The right wheel arm of our cleaning robot needs its outer half. It shuts the gearbox against dust, holds the outer ends of the gear shafts and forms the arm's outer pivot.

From the pivot axis, with x toward the axle, y up and z outward (mm):
- the gear case meets it at z 8.5. Its rim has radius 15 round the pivot and 20 round the axle at x 50.5, with 2.2 screws at (62.5, ±17.6), (31, -19.3) and (-16.3, 0);
- gears fill the space to z 11.7;
- 2 mm gear pins, fixed in the case, stand at x 12.5 and 29.3 and end at z 14;
- a fixed 3 mm pin, z 6 to 18, carries the wheel shaft at x 50.5 with 11 N across it;
- the frame's bore of 8.3 lies at z 21.4 to 23.1, and its inner face must stop the arm's outward drift.

The pivot takes 15 N and swings 26°. Yearly need: 60,000.

The cover is a shallow ABS tray, moulded so that it opens along the pivot axis. Its walls are 1.7 mm and its floor is 1.6 mm thick, and the floor leaves 0.2 mm over the gears.

The pivot is moulded on: a boss that ends in a shoulder at 21 mm, then an 8 mm trunnion through the frame's wall. Pressure there is 15 / (8 x 1.7) = 1.1 MPa, low enough for plastic on plastic at a slow swing. The shoulder meets the frame's face and stops the arm outward. Boss and trunnion are hollow, with walls near 1.8 mm, so that they don't sink.

The wheel's pin must not turn, so its hole is 2.97 mm and grips it over 6.1 mm, in a 7 mm boss. The two gear pins are held at their other ends, so here they sit in 2.1 mm blind holes under small domes. The screw heads are sunk, with 3 mm of plastic under each.

The part in FreeCAD (millimetres):

```python
"""Right arm cover."""

import FreeCAD as App
import Part
from FreeCAD import Vector
import math

THIN = 1.6
DRAFT = 1
LARGE, SMALL = 2.9, 2.2  # thread-forming screws
CLEAR = {LARGE: 3.3, SMALL: 2.5}
GRIP = {2: 1.98, 3: 2.97}  # holes for pressed pins, which are knurled or shut in at both ends
WHEEL_GEARS = [(0.5, 10, 40), (0.6, 12, 44), (0.8, 11, 42)]
WHEEL_SHAFTS = [sum(m * (a + b) / 2 for m, a, b in WHEEL_GEARS[:k]) for k in range(4)]
ARM_L = WHEEL_SHAFTS[-1]
ARM_X = 122.5
ARM_R, ARM_SEAM, ARM_T = (15, 20), 8.5, 13.5
ARM_SCREWS = [(62.5, 17.6), (62.5, -17.6), (31, 19.3), (-16.3, 0)]
TRUNNION_D = 8
CURB = [(101.5, -40.5), (122, -40.5), (143.6, -29), (143.6, 68.5), (101.5, 68.5)]


def discs(d, places, z0, z1, draft=DRAFT):
    """Round posts that have the diameter d at z0 and narrow toward z1 by the draft."""
    r, h = d / 2, z1 - z0
    if not draft:
        return [Part.makeCylinder(r, h, Vector(x, y, z0)) for x, y in places]
    top = r - h * math.tan(math.radians(draft))
    return [Part.makeCone(r, top, h, Vector(x, y, z0)) for x, y in places]


def arm_outline(less, z):
    """The outline of a band drawn tight round the two ends of the arm."""
    r0, r1 = ARM_R[0] - less, ARM_R[1] - less
    nx = (r0 - r1) / ARM_L
    ny = math.sqrt(1 - nx**2)
    a, b = Vector(r0 * nx, r0 * ny, z), Vector(r0 * nx, -r0 * ny, z)
    c, d = Vector(ARM_L + r1 * nx, -r1 * ny, z), Vector(ARM_L + r1 * nx, r1 * ny, z)
    return Part.Wire([
        Part.Arc(a, Vector(-r0, 0, z), b).toShape(),
        Part.LineSegment(b, c).toShape(),
        Part.Arc(c, Vector(ARM_L + r1, 0, z), d).toShape(),
        Part.LineSegment(d, a).toShape(),
    ])


def arm_block(less, z0, z1):
    """The arm's outline, narrowing from z0 toward z1 by the draft."""
    inset = (z1 - z0) * math.tan(math.radians(DRAFT))
    return Part.makeLoft([arm_outline(less, z0), arm_outline(less + inset, z1)], True, True)


def turned(profile):
    """A profile of (r, z) revolved about the Z axis."""
    points = [Vector(r, 0, z) for r, z in profile]
    face = Part.Face(Part.makePolygon(points + points[:1]))
    return face.revolve(Vector(0, 0, 0), Vector(0, 0, 1), 360)


def round_edges(part, z, r):
    edges = [e for e in part.Edges if all(abs(v.Z - z) < 1e-3 for v in e.Vertexes)]
    return part.makeFillet(r, edges)


def make_left_arm_cover():
    pins, inside = [(x, 0) for x in WHEEL_SHAFTS[1:3]], ARM_T - THIN
    shoulder = CURB[2][0] - ARM_X - 0.1
    part = round_edges(arm_block(0, ARM_SEAM, ARM_T), ARM_T, 0.8)
    part = part.fuse(discs(5, ARM_SCREWS, ARM_SEAM, ARM_SEAM + 3)).removeSplitter()
    part = part.cut(discs(4.6, ARM_SCREWS, ARM_SEAM + 3, ARM_T + 1, -DRAFT))
    part = part.cut(arm_block(THIN + 0.1, ARM_SEAM, inside))
    part = part.fuse(discs(4.6, pins, ARM_T, 15.3))
    part = part.fuse(discs(7, [(ARM_L, 0)], ARM_T, 19.5))
    part = part.fuse(turned([(0, ARM_T), (6, ARM_T), (5.85, shoulder), (TRUNNION_D / 2, shoulder), (TRUNNION_D / 2 - 0.04, shoulder + 2.7), (TRUNNION_D / 2 - 0.4, shoulder + 3.1), (0, shoulder + 3.1)])).removeSplitter()
    part = part.cut(turned([(0, inside), (4.2, inside), (4.05, shoulder - THIN), (2.3, shoulder - THIN), (2.2, shoulder + 1.5), (0, shoulder + 1.5)]))
    part = part.cut(discs(2.1, pins, inside, 14.1, 0))
    part = part.cut(discs(GRIP[3], [(ARM_L, 0)], inside, 18, 0))
    part = part.cut(discs(CLEAR[SMALL], ARM_SCREWS, ARM_SEAM, ARM_T, 0))
    return part.removeSplitter()


result = make_left_arm_cover().mirror(Vector(0, 0, 0), Vector(0, 1, 0))
Part.show(result)
```
